- Holds both ends of an open GT2 belt, 6 wide, at the tail of a plotter's arm, and lets the belt be tensioned.
- Datum: midway between the arm rods; x = 0 is the rear face of the end wall, with the belt running off toward +x.
- Belt ends: upright at y ±4.8, centred at z -13.35, teeth facing each other. At motor stall one end pulls up to 40 N, and both together up to 60 N.
- End wall: 5 thick, with a window 15 wide from z -18.55 to -10.15.
- Two M3 set screws come out of the wall at y ±11, z -13.35 and push this part back by 0 to 4.5 mm.
- Rod clamps with their screws fill the space above z -16 beyond y ±13, and above z -9.2 beyond y ±12.2.
- The belt must go in without tools or glue. 50 a year.

An open belt is held best by its own teeth. Two slots with the GT2 profile take five teeth each, so at 40 N a tooth carries 8 N. The belt's ends drop in from above. Once the nose enters the window, the window's upper edge shuts the slots, so no clamp plate is needed.

- The nose is 14.6 wide, 8 high and 6 long. With the anchor pushed back by the full 4.5, 1.5 of it still sits in the window and guides it.
- The 4 mm back plate has a stem 25.6 wide, on which both set screws press. It fits between the clamps' nuts.
- Below z -16.3 the plate widens to 60, under the clamp screws.

It is printed in PETG on its back, solid and in 0.1 mm layers. The tooth profile then follows the layer height, which is why the layers are fine. The slots have 0.1 of play, so the belt can be pushed in by hand.

CAD program (CadQuery, mm):

```python
"""Belt anchor, drawn pushed back by 1. Origin midway between the arm rods, in the rear face of the end wall. The belt's ends drop into two toothed slots, which the wall's window then shuts."""

import cadquery as cq

NUT_T = 2.4
WASHER_T = 0.5
BASE_ROD_Z = 22
SEAT_FACE = 5
PLATE_T = 5
RIB_H = 3
POST_L = 25
KEEL_Z = BASE_ROD_Z + SEAT_FACE
LOWER_Z = KEEL_Z + RIB_H + PLATE_T  # the flat faces of the carriage's two plates, above the bench
UPPER_Z = LOWER_Z + POST_L
ARM_Z = UPPER_Z - SEAT_FACE
BELT_PITCH, BELT_W, BELT_T, BELT_TOOTH = 2, 6, 1.4, 0.75
IDLER_W = 4
IDLER_HALF = IDLER_W + WASHER_T / 2  # a washer between the two bearings makes the track 6.5 wide
RETURN_D = 9.7
BELT_Z = LOWER_Z + NUT_T + IDLER_HALF  # it crosses under the arm rods
BELT_DROP = BELT_Z - ARM_Z
ON_RETURN = RETURN_D / 2 - BELT_TOOTH + BELT_T / 2
END_T, END_R = 5, 5
END_Z = (-25, 20.5)
CLAMP_ROOM = (12, -16.3, 12.3)  # room for a clamp and its screws; only the second is used here, the z below which the back plate widens
ANCHOR_T, ANCHOR_HALF, ANCHOR_GAP = 4, 30, 1
ANCHOR_STEM, ANCHOR_NOSE, ANCHOR_FLOOR, ANCHOR_TEETH = 12.8, 14.6, 2, 5


def both_sides(*corners):
    """The corners of a right half, and after them those of the left."""
    return [*corners, *[(-u, v) for u, v in reversed(corners)]]


def belt_section(play=0):
    """The belt's end as it lies in the anchor, seen along its teeth; v = 0 is its middle and the teeth point to -v."""
    root, tip = BELT_TOOTH - BELT_T / 2 - play, -BELT_T / 2 - play
    back = -ANCHOR_T - ANCHOR_GAP
    teeth = [(back + (k + 0.5) * BELT_PITCH + u, v) for k in range(ANCHOR_TEETH)
             for u, v in ((-0.6, root), (-0.35, tip), (0.35, tip), (0.6, root))]
    return [(back, root), *teeth, (END_T, root), (END_T, BELT_T / 2 + play), (back, BELT_T / 2 + play)]


foot, top = CLAMP_ROOM[1], BELT_DROP + BELT_W / 2 + 0.7  # under the clamps' screws and nuts
back = -ANCHOR_GAP - ANCHOR_T

plate = (
    cq.Workplane("YZ", origin=(back, 0, 0))
    .polyline(both_sides((ANCHOR_HALF, END_Z[0]), (ANCHOR_HALF, foot), (ANCHOR_STEM, foot), (ANCHOR_STEM, top)))
    .close()
    .extrude(ANCHOR_T)
    .edges("|X and <Z")
    .fillet(END_R)
    .edges("|X")
    .edges().filter(lambda e: abs(e.Center().y) < ANCHOR_STEM + 0.1)
    .fillet(1)
)

nose = (
    cq.Workplane("YZ", origin=(-ANCHOR_GAP, 0, BELT_DROP - ANCHOR_FLOOR / 2))
    .rect(ANCHOR_NOSE, BELT_W + ANCHOR_FLOOR)
    .extrude(ANCHOR_GAP + END_T)
    .edges("|X")
    .fillet(0.5)
    .faces(">X")
    .edges()
    .chamfer(0.3)
)

# GT2 slots
slot = (
    cq.Workplane("XY", origin=(0, ON_RETURN, BELT_DROP - BELT_W / 2))
    .polyline(belt_section(0.1))
    .close()
    .extrude(2 * BELT_W)
)

# centre groove
groove = (
    cq.Workplane("XY", origin=(0, 0, END_Z[0]))
    .polyline([(back, -0.6), (back + 0.6, 0), (back, 0.6)])
    .close()
    .extrude(top - END_Z[0])
)

result = plate.union(nose).cut(slot).cut(slot.mirror("XZ")).cut(groove)
```
